Front body shell of a reception robot, 1,000 a year. Heights are from the floor, the rest from the upright middle axis.

It meets a rear shell in the middle plane. Outline: 215 wide and 117 ahead at 357 high, swelling to 265 and 133 at 607. The skirt below, 206 wide, ends inside it at 366. A collar's seam cuts the top, 771 high on the axis and falling 10 degrees forward. Side pods interrupt the side seams from 512 to 764.

Frame brackets 86.5 ahead have 5.4 mm holes for M4 at ±32, at 452 and 675, reached from behind.

Through the front go:

- tray support, 134 wide, from 634 to 662
- slot window, 130 x 8 at 728, with lugs at ±73, 102 ahead
- sensors of 18 and 10 mm at 622 and 594, with lugs at ±13, 10 behind the skin
- sound from a 66 mm loudspeaker at 402

The frame carries the tray; the shell takes knocks.

Every opening faces forward, apart from the pods' notches in the rear edge, so the shell is moulded in ABS and drawn to the front, where the tool forms them without slides. The wall is 3 mm.

Four bosses reach back about 40 mm to the frame brackets. Their 5.6 mm holes take heat-set M4 brass inserts 6 mm across, and screws from behind leave the front clean. Inserts 5 mm across would have nothing behind them in the brackets' 5.4 mm holes, and a tightened screw could draw them out of their bosses. These overlap the holes' edges by 0.3 mm all round, so the screw pulls them against the bracket. The bosses are 10 mm across at their ends, which leaves 2.2 mm round each insert's hole. Bosses this long would snap in a knock, so each has four gussets. They are cored to within 4 mm of the outside to limit sink marks.

Smaller bosses carry the slot window and both sensors on tapping screws. The tray's opening is 138 x 30, which leaves 2 mm at each side, but under 1 mm below the support's outer edges.

Sound passes 3 mm holes on a 7.4 x 4.8 grid, about 20 per cent open. Shallow 2 mm dimples carry the pattern on to both sides. Below the pods, a tongue along each side edge laps into the rear shell and keeps the seam level.

The model, in build123d:

```python
"""Torso front."""

import functools
import math
from build123d import *

WALL = 3
DRAFT = 0.8
CORED = 2.2
TONGUE = (1.6, 2.8, 2.5, 0.1)
REBATE = (1.45, 3.2, 2.8, 0)
LAP_FROM = 10
LAP_PLAY = 0.5
LAP_ROOT = 0.3
WAIST_Z = 357
TORSO = [(WAIST_Z, 107.5, -117.5, 117.5, 0.42), (372, 112.5, -122, 122, 0.43), (392, 116, -125, 125, 0.44), (427, 120, -127, 127, 0.45), (511, 127.5, -131, 131, 0.48),
         (607, 132.5, -133, 133, 0.5), (660, 132.5, -132, 132, 0.5), (715, 131.5, -129, 129, 0.5), (760, 130, -125, 125, 0.5), (812, 127, -119, 119, 0.5)]
SEAM_Z = 771
SEAM_SLOPE = 10
SEAM_GAP = 0.4
POD_Z, POD_TOP = 650, 158
POD = [(122, 53, -138, 114, (0.1, 0.5)), (135, 51.5, -131, 112.5, (0.1, 0.5)), (146, 46, -108, 108, (0.15, 0.5)), (154, 38, -80, 101, (0.25, 0.5)), (POD_TOP, 32, -62, 95, (0.35, 0.5))]
WINDOW_W, WINDOW_H, WINDOW_Z = 138, 30, 648.5  # in the chest, for the tray arm
SLOT_W, SLOT_H, SLOT_Z, SLOT_BACK, SLOT_EAR = 130, 8, 728, -102, 73
DOME_D, DOME_Z, SPOT_D, SPOT_Z = 18, 622, 10, 594  # chest sensors
GRILLE_Z, GRILLE_PITCH, GRILLE_ROWS, GRILLE_D, DIMPLE_D = 400, 7.4, 13, 3, 2
SENSOR_SEAT = 10
SENSOR_EAR = 13
SENSOR_BOSS = 4.6
PILOT = {2.2: 1.7, 2.9: 2.3, 4.2: 3.3}
INSERT_L = 6
INSERT_HOLE = 5.6  # for M4 inserts 6 across, which bear on the rims of the brackets' 5.4 holes
HAT_Y = 86.5
BOSS_X = 32
FRONT_HATS = (452, 675)
BACK_HATS = (400, 700)
HATCH_HATS = (470, 650)
GUSSETS, GUSSET_T = (36, 20), 1.2  # spans of the chest bosses' gussets
CUT = Mode.SUBTRACT
UP = (0, 0, 1)
DOWN = (0, 0, -1)
REAR = (0, 1, 0)
LEFT = (-1, 0, 0)
BACKWARD = Plane((0, 0, 0), x_dir=LEFT, z_dir=REAR).location  # y up, z to the rear
FORWARD = Plane.XZ.location  # y up, z to the front
SIDES = [Plane((0, 0, 0), x_dir=(0, s, 0), z_dir=(s, 0, 0)).location for s in (1, -1)]  # y up, z outward
SEAM = Pos(0, 0, SEAM_Z) * Rot(SEAM_SLOPE, 0, 0)


def tan(degrees):
    return math.tan(math.radians(degrees))


def squircle(z, a, low, high, full, mid=0, start=81):
    """A closed outline between ellipse and rectangle at height z, widest at y = mid."""
    points = []
    for k in range(40):
        t = math.radians(start + 9 * k)
        upper = math.sin(t) > 0
        f = full[upper] if isinstance(full, tuple) else full
        r = math.sqrt(2 / (1 + math.sqrt(1 - f * math.sin(2 * t) ** 2)))
        points.append((a * r * math.cos(t), mid + r * math.sin(t) * (high - mid if upper else mid - low), z))
    return Wire([Edge.make_spline(points, periodic=True, parameters=list(range(41)))])


def grown(outline, by):
    a, low, high, full = outline
    return a + by, low - by, high + by, full


def even(rows, count):
    """Rows at even steps, on curves that pass through the given ones and never overshoot them."""
    flat = [(*r[:4], *(r[4] if isinstance(r[4], tuple) else (r[4], r[4])), r[5] if len(r) > 5 else 0) for r in rows]
    steps = [math.hypot(b[0] - a[0], b[1] - a[1]) for a, b in zip(flat, flat[1:])]
    rates = [[(v - u) / h for u, v in zip(a, b)] for a, b, h in zip(flat, flat[1:], steps)]
    slopes = [rates[0], *([2 * p * q / (p + q) if p * q > 0 else 0 for p, q in zip(a, b)] for a, b in zip(rates, rates[1:])), rates[-1]]
    out = []
    for i in range(count):
        s, k = i * sum(steps) / (count - 1), 0
        while k < len(steps) - 1 and s > steps[k]:
            s, k = s - steps[k], k + 1
        t, h = s / steps[k], steps[k]
        out.append([(1 + 2 * t) * (1 - t) ** 2 * a + t * (1 - t) ** 2 * h * p + t * t * (3 - 2 * t) * b + t * t * (t - 1) * h * q
                    for a, b, p, q in zip(flat[k], flat[k + 1], slopes[k], slopes[k + 1])])
    return out


def body(rows, count, wall=0.0, past=(0, 0), start=81, slope=lambda z: 0):
    """A smooth solid along z through rows. With wall: the room inside it. past: how far it runs on beyond each end. slope: each section's tilt about x."""
    rows, moved = even(rows, count), []
    for k, row in enumerate(rows):
        a, b = rows[max(k - 1, 0)], rows[min(k + 1, count - 1)]
        leans = [math.atan2(way * (b[i] - a[i]), b[0] - a[0]) for i, way in ((1, 1), (2, -1), (3, 1))]
        shift = wall * math.sin(sum(leans) / 3)
        insets = [(wall - shift * math.sin(lean)) / math.cos(lean) for lean in leans]
        moved.append([row[0] + shift, row[1] - insets[0], row[2] + insets[1], row[3] - insets[2], *row[4:]])
    for end, near, z in ((0, 1, rows[0][0] - past[0]), (-1, -2, rows[-1][0] + past[1])):
        t = (z - moved[end][0]) / (moved[end][0] - moved[near][0])
        moved[end] = [u + (u - v) * t for u, v in zip(moved[end], moved[near])]
    return Solid.make_loft([Pos(0, 0, r[0]) * Rot(slope(r[0]), 0, 0) * squircle(0, *r[1:4], (r[4], r[5]), r[6], start) for r in moved])


def skin_y(rows, x, z):
    """How far the skin of the skirt or the torso stands from the middle plane at x, z."""
    fine = even(rows, 60)
    low, high = next((p, q) for p, q in zip(fine, fine[1:]) if q[0] >= z)
    _, a, _, b, full, *_ = [u + (v - u) * (z - low[0]) / (high[0] - low[0]) for u, v in zip(low, high)]
    return b * math.sqrt((1 - (x / a) ** 2) / (1 - full * (x / a) ** 2))


def peg(d, z0, z1, draft=0.0):
    """A round post from z0, where it is d across, to z1; it widens on the way by the draft."""
    far, way = d + 2 * abs(z1 - z0) * tan(draft), Plane((0, 0, z0), x_dir=(0.6, 0.8, 0), z_dir=UP if z1 > z0 else DOWN)
    return Solid.make_cone(d / 2, far / 2, abs(z1 - z0), way) if draft else Solid.make_cylinder(d / 2, abs(z1 - z0), way)


def slab(w, h, r, z0, z1, draft=0.0):
    """The same with a rounded rectangle, or a slot if r is half of its narrow side."""
    with BuildPart() as block:
        with BuildSketch(Plane.XY.offset(z0)):
            if 2 * r >= min(w, h):
                SlotOverall(max(w, h), min(w, h), rotation=90 * (h > w))
            elif r:
                RectangleRounded(w, h, r)
            else:
                Rectangle(w, h)
        extrude(amount=z1 - z0, taper=-draft)
    return block.part


def holes(d, spots, frame=Pos(), reach=(-10, 10)):
    """Drills for one size of hole, at spots in the frame's x and y."""
    return [frame * Pos(x, y) * peg(d, *reach) for x, y in spots]


def lap(skin, seam, size):
    """The tongue or the rebate of a lapped seam. skin(wall): the room that lies a wall under the skin. seam: the flat face on which it stands."""
    outer, inner, length, taper = size
    with BuildPart() as strip:
        for face in seam.faces():
            way, (roots, tips) = face.normal_at(), (((face & skin(outer + by)) - skin(inner - by)).faces() for by in (0, taper))
            for root in roots:
                tip = tips.sort_by_distance(root.center())[0]
                add(Solid.make_loft([Pos(way * -LAP_ROOT) * root.outer_wire(), Pos(way * length) * tip.outer_wire()], ruled=True))
    return strip.part


VIEW = {-1: FORWARD, 1: BACKWARD}
SENSOR_EARS = [(-SENSOR_EAR, 0), (SENSOR_EAR, 0)]
CHEST_SCREWS, BACK_SCREWS, HATCH_SCREWS = ([(x, z, HAT_Y) for z in hats for x in (-BOSS_X, BOSS_X)] for hats in (FRONT_HATS, BACK_HATS, HATCH_HATS))


@functools.cache
def torso_skin(side, wall=0, past=0):
    return body(TORSO, 22, wall, (past, past), start=-81 * side)


def other_half(side):
    return VIEW[-side] * Pos(0, 550) * slab(500, 900, 0, 0, 300)


def above_seam(gap=0):
    return SEAM * slab(400, 400, 0, -gap, 100)


def bosses(rows, skin, spots, d, hole):
    """Bosses of a front half, from their ends out into the wall, and their cored holes."""
    posts = [FORWARD * Pos(x, z) * peg(d, y, 200, DRAFT) & skin for x, z, y in spots]
    return posts, [FORWARD * Pos(x, z) * peg(hole, y, skin_y(rows, x, z) - 4, -0.55) for x, z, y in spots]


def gussets(rows, skin, spots):
    """Four gussets on each boss, from behind its insert out into the wall."""
    fins = []
    for x, z, y in spots:
        for span, turn in zip(GUSSETS, (0, 90)):
            with BuildPart() as fin:
                for depth, width, t in ((y + INSERT_L, 8, GUSSET_T), (skin_y(rows, x, z) + 3, span, GUSSET_T + 0.8)):
                    with BuildSketch(Plane(FORWARD * Pos(x, z, depth))):
                        Rectangle(width, t, rotation=turn)
                loft()
            fins.append(fin.part & skin)
    return fins


def side_lap(skin, side, low, high):
    """Down both side seams: the tongue of a front half, or the rebate of a back one."""
    play = LAP_PLAY * (side > 0)
    seam = BACKWARD * Pos(0, (low + high) / 2) * Face.make_rect(400, high - low + 2 * play)
    return lap(lambda wall: skin(side, wall, 1), seam, REBATE if side > 0 else TONGUE)


def torso_lap(side):
    return side_lap(torso_skin, side, WAIST_Z + LAP_FROM, POD_Z + POD[0][2] - LAP_FROM)


def pod_openings():
    outline = grown(POD[0][1:], 0.5)
    return [Pos(0, 0, POD_Z) * side * Solid.extrude(Face(squircle(100, *outline, start=start)), (0, 0, 50)) for side, start in zip(SIDES, (81, 99))]


def grille():
    """Sound holes in staggered rows, and the blind dimples that carry the pattern on to both sides."""
    through, blind = [], []
    for row in range(GRILLE_ROWS):
        up = (row - (GRILLE_ROWS - 1) / 2) * GRILLE_PITCH * 0.65
        for k in range(-11, 12):
            x = (k + row % 2 / 2) * GRILLE_PITCH
            if (x / 45) ** 2 + ((up - 5) / 42) ** 2 < 1:
                through.append((x, GRILLE_Z + up))
            elif abs(x) < 72 - abs(up) / 2:
                blind.append((x, GRILLE_Z + up))
    return through, blind


inner = torso_skin(-1, WALL / 2, 2)
posts, cores = bosses(TORSO, inner, CHEST_SCREWS, 10, INSERT_HOLE)
studs, cored = bosses(TORSO, inner, [(x, SLOT_Z, -SLOT_BACK) for x in (-SLOT_EAR, SLOT_EAR)], 6, PILOT[2.9])
seats, piloted = bosses(TORSO, inner, [(x, z, skin_y(TORSO, 0, z) - SENSOR_SEAT) for z in (DOME_Z, SPOT_Z) for x, _ in SENSOR_EARS], SENSOR_BOSS, PILOT[2.2])
through, blind = grille()
with BuildPart() as shell:
    add(torso_skin(-1))
    add(torso_skin(-1, WALL, 1), mode=CUT)
    add([other_half(-1), above_seam(SEAM_GAP)], mode=CUT)
    add(pod_openings(), mode=CUT)
    add([*posts, *studs, *seats, torso_lap(-1)])
    add(gussets(TORSO, torso_skin(-1, CORED, 2), CHEST_SCREWS))
    add(cores + cored + piloted, mode=CUT)
    with BuildSketch(Plane.XZ.offset(-SLOT_BACK + 1)):
        with Locations((0, SLOT_Z)):
            SlotOverall(SLOT_W + 0.4, SLOT_H + 0.4)
        with Locations((0, WINDOW_Z)):
            RectangleRounded(WINDOW_W, WINDOW_H, 5)
        with Locations((0, DOME_Z)):
            Circle(DOME_D / 2 + 0.1)
        with Locations((0, SPOT_Z)):
            Circle(SPOT_D / 2 + 0.1)
    extrude(amount=50, mode=CUT)
    add(holes(GRILLE_D, through, FORWARD, (100, 140)) + [FORWARD * Pos(x, z) * peg(DIMPLE_D, skin_y(TORSO, x, z) - 0.9, 140) for x, z in blind], mode=CUT)

result = shell.part
```
